- Job: the only moving part of a valve in a suction pool cleaner. It shuts two parallel water bores in turn, about five times a second, driven by the flow alone.
- Datum: the pivot line, midway between the bores. The body has a notch of 4.2 mm radius there.
- Seats: two flat ABS faces, tangent to the notch, opening at 25° to each side of the centreline. The bore openings reach 76 mm from the pivot and are up to 33 mm wide.
- Chamber: 42 mm wide at the pivot, 44 mm wide 83 mm below it.
- Two curved rails, 81.8 mm from the pivot, stop it from dropping out.
- Stones of 15 mm must pass on the open side.
- Load: pulses of up to 2 bar across the closed bore.
- Chlorinated water with sand.
- 50,000 a year.

With a notch above and rails below, this part needs no pin. I make it a wedge with a round nose of 4 mm radius. It reaches 81 mm from the pivot, 85 mm overall, which leaves 0.8 mm at the rails.

The flanks are at 17° to the centreline. Against 25° seats that gives 16° of swing, and the open side is 76 × sin 16° = 21 mm wide at the far edge of the bore. The flank overlaps that edge by 5 mm.

It is 42.4 mm wide at the tip and tapers toward the nose, so sand has about 0.7 mm at each side. Acetal slides well on ABS and hardly swells in water. Chlorine attacks plain acetal, so the grade must be one stabilised against it.

It is injection moulded, drawn along the wedge so that no parting line crosses a sealing flank. Two side cores leave 3 mm walls and a 3 mm middle web. At 2 bar, a wall spanning 17 mm from web to seat sees (0.2 × 17² / 8) / (3² / 6) = 4.8 MPa.

The model, in CadQuery:

```python
"""Flapper."""

import math
import cadquery as cq

DRAFT = 1
FIT_DRAFT = 0.6
FLAPPER_ANGLE, FLAPPER_NOSE_R, FLAPPER_LENGTH, FLAPPER_WIDTH, FLAPPER_WALL = 17, 4, 81, 42.4, 3


def sin(angle):
    return math.sin(math.radians(angle))


def cos(angle):
    return math.cos(math.radians(angle))


def tan(angle):
    return math.tan(math.radians(angle))


def wedge_profile(plane, nose_r, angle, length):
    """A round nose at the origin, two flanks that open toward -Z, and an arc about the nose."""
    nose = (nose_r * cos(angle), nose_r * sin(angle))
    flank = math.sqrt(length ** 2 - nose_r ** 2)
    tip = (nose[0] + flank * sin(angle), nose[1] - flank * cos(angle))
    return (
        plane.moveTo(*nose)
        .threePointArc((0, nose_r), (-nose[0], nose[1]))
        .lineTo(-tip[0], tip[1])
        .threePointArc((0, -length), tip)
        .close()
    )


def flapper_pocket(way):
    """One of the two pockets that core the wedge down to a middle web."""
    drop = (FLAPPER_WALL - FLAPPER_NOSE_R + 1.5) / sin(FLAPPER_ANGLE)
    length = FLAPPER_LENGTH - FLAPPER_WALL - drop
    depth = (FLAPPER_WIDTH - FLAPPER_WALL) / 2
    inset = depth * tan(DRAFT)
    side = cq.Workplane("XZ", origin=(0, way * FLAPPER_WIDTH / 2, -drop))
    mouth = wedge_profile(side, 1.5, FLAPPER_ANGLE, length)
    floor = mouth.workplane(offset=way * depth)
    return wedge_profile(floor, 1.5 - inset, FLAPPER_ANGLE, length - inset).loft()


# a cored wedge, its origin at the pivot
half = FLAPPER_WIDTH / 2
narrow = half - (FLAPPER_LENGTH + FLAPPER_NOSE_R) * tan(FIT_DRAFT)
sides = (
    cq.Workplane("YZ", origin=(-FLAPPER_LENGTH, 0, 0))
    .polyline([(-half, -FLAPPER_LENGTH), (half, -FLAPPER_LENGTH), (narrow, FLAPPER_NOSE_R + 1), (-narrow, FLAPPER_NOSE_R + 1)])
    .close()
    .extrude(2 * FLAPPER_LENGTH)
)
flapper = (
    wedge_profile(cq.Workplane("XZ", origin=(0, half, 0)), FLAPPER_NOSE_R, FLAPPER_ANGLE, FLAPPER_LENGTH)
    .extrude(FLAPPER_WIDTH)
    .intersect(sides)
)
for way in (1, -1):
    flapper = flapper.cut(flapper_pocket(way))

result = flapper
```
